A snow blower's rotor belt needs a roller on the smooth back of its slack strand to keep it tight. The belt is 14 mm wide, runs at 9.4 m/s and presses with at most 200 N; the roller turns on two 6001 bearings, 28 mm across and 8 mm wide each, set side by side with the belt over their middle. From the inner bearing's inner face there are 11.5 mm to a steel plate on one side and 19 mm to a cover on the other, in a damp space down to -20 °C; 100 are needed a year.

The belt's back is smooth, so the roller needs no grooves, only a plain cylinder wider than the belt. Its straight face runs 17.5 mm and leaves at least 1.5 mm beside the belt on either side.

The bearings set the diameter. A 3 mm wall round their 28 mm rings gives 34 mm, and 9.4 m/s then means about 5,300 rpm, easy for small ball bearings.

I turn it from aluminium bar, which keeps it light. The bore is 27.98 mm, a press fit, and retaining compound holds the rings when the roller runs warm and the aluminium grows more than the steel. A lip at the inner end narrows to 26 mm and stops the first bearing, so both go in from one side against a fixed face.

The whole roller is 18.5 mm long and stays 2 mm clear of the cover.

The part in FreeCAD (millimetres):

```python
"""Belt roller. Pressed over two 6001 bearings (28 N7), with retaining compound."""

import FreeCAD as App
import Part
from FreeCAD import Vector

ROLLER_D = 34


def turn(profile):
    """Revolves (radius, z) about the z axis."""
    points = [Vector(r, 0, z) for r, z in profile]
    face = Part.Face(Part.makePolygon(points + points[:1]))
    return face.revolve(Vector(0, 0, 0), Vector(0, 0, 1), 360)


part = turn([(13, -1.5), (ROLLER_D / 2 - 0.5, -1.5), (ROLLER_D / 2, -1), (ROLLER_D / 2, 16.5), (ROLLER_D / 2 - 0.5, 17),
             (14.5, 17), (13.99, 16.5), (13.99, 0), (13, 0)])

result = part
Part.show(result)
```
